- Purpose: to unlock a toggle clamp with a thumb push of about 100 N, and to be the toggle's stop while it is locked.
- Mounted inside a handle channel, 6.5 wide, on a 3.85 mm pin at (−11, −55). Origin at the clamp's jaw pivot, mm; y toward the jaws, x toward the opposite handle.
- The channel's inner back follows a 202 radius about (−216.7, −97) and ends at y = −130. The lever rests on it, and needs a stop at the end of its swing.
- The toggle link, 6 thick, rests on it with about 130 N. The link's flat passes through (−3, −66.2) and leans 11.7° toward −x. A push toward +x must turn the link back by about 8.5°.
- Gloved hands, grit, little oil.
- Quantity: 20,000 a year.

A thumb has to move a loaded link, so the lever needs a long arm on the thumb's side and a short one to the link. The link's flat bears close below the pin, while the tip is 94 mm from it and stands 19 mm out of the handle.

I press it as a channel in 1.5 mm DC01, 6.2 mm wide, which leaves 0.15 mm a side in the handle. Its back follows the handle's 202 mm curve, so it lies flat when locked. The channel's two edges face the link, and the 6 mm link lands on both.

Those edges are rubbed under load at every release, so the lever is case hardened 0.3 mm deep and then blackened.

Near the pin the back lifts away from the handle's curve. That gives the lever room to turn, and it meets the handle's back after 21.5°, which ends the swing.

The model, in FreeCAD:

```python
"""Release lever."""

import FreeCAD as App
import Part
from FreeCAD import Vector
from math import acos, atan2, cos, dist, sin

R = (-11, -55)
SHEET, LEVER_SHEET = 2, 1.5
JAW_T = 6
FIXED_JAW_T = JAW_T + 0.3  # the clamp's jaws set the width of the handle's channel
CHANNEL = FIXED_JAW_T + 0.2
LEVER_PIVOT_D = 4
GRIP_CENTRE, GRIP_R = (-216.7, -97), 200
LEVER_W = CHANNEL - 0.3
NOSE = [(-7.5, -30, 7.8), (*R, 7.8)]  # the lever's back lifts here, and meets the handle's at the end of its swing
LEVER_FORM = [(20, -170, 10), (20, -32, 10), *NOSE, (*GRIP_CENTRE, -GRIP_R - SHEET), (-15, -170, 10)]
LEVER = [(*R, 5.5), (-13, -46, 2), (-30, -46, 0), (-30, -150, 0), (-20.5, -141, 8), (-172.8, -85, 170), (0.7, -84, -3.5), (-3.7, -78, 3)]


def outline(arcs, z):
    """The closed wire of the arcs and the tangents between them, drawn at height z."""
    runs = []
    for (x0, y0, r0), (x1, y1, r1) in zip(arcs, [*arcs[1:], arcs[0]]):
        out = atan2(y1 - y0, x1 - x0) - acos((r0 - r1) / dist((x0, y0), (x1, y1)))
        runs.append((
            Vector(x0 + r0 * cos(out), y0 + r0 * sin(out), z),
            Vector(x1 + r1 * cos(out), y1 + r1 * sin(out), z),
        ))
    edges = []
    for (x, y, r), (_, before), (start, end) in zip(arcs, [runs[-1], *runs[:-1]], runs):
        if r:
            centre = Vector(x, y, z)
            middle = (before - centre) + (start - centre)
            middle.normalize()
            edges.append(Part.Arc(before, centre + middle * abs(r), start).toShape())
        edges.append(Part.makeLine(start, end))
    return Part.Wire(edges)


def trough(arcs, width, inset=0):
    """A solid with a full round edge, inset under its skin."""
    half = width / 2 - inset
    wire = outline([(x, y, r - inset) for x, y, r in arcs], -half)
    solid = Part.Face(wire).extrude(Vector(0, 0, 2 * half))
    rims = [edge for edge in solid.Edges if edge.BoundBox.ZLength < half]
    return solid.makeFillet(half - 0.05, rims)


blank = Part.Face(outline(LEVER, -LEVER_W)).extrude(Vector(0, 0, 2 * LEVER_W))
blank = blank.cut(Part.makeCylinder(LEVER_PIVOT_D / 2, 2 * LEVER_W, Vector(*R, -LEVER_W)))

result = (
    trough(LEVER_FORM, LEVER_W)
    .cut(trough(LEVER_FORM, LEVER_W, LEVER_SHEET))
    .common(blank)
    .removeSplitter()
)
Part.show(result)
```
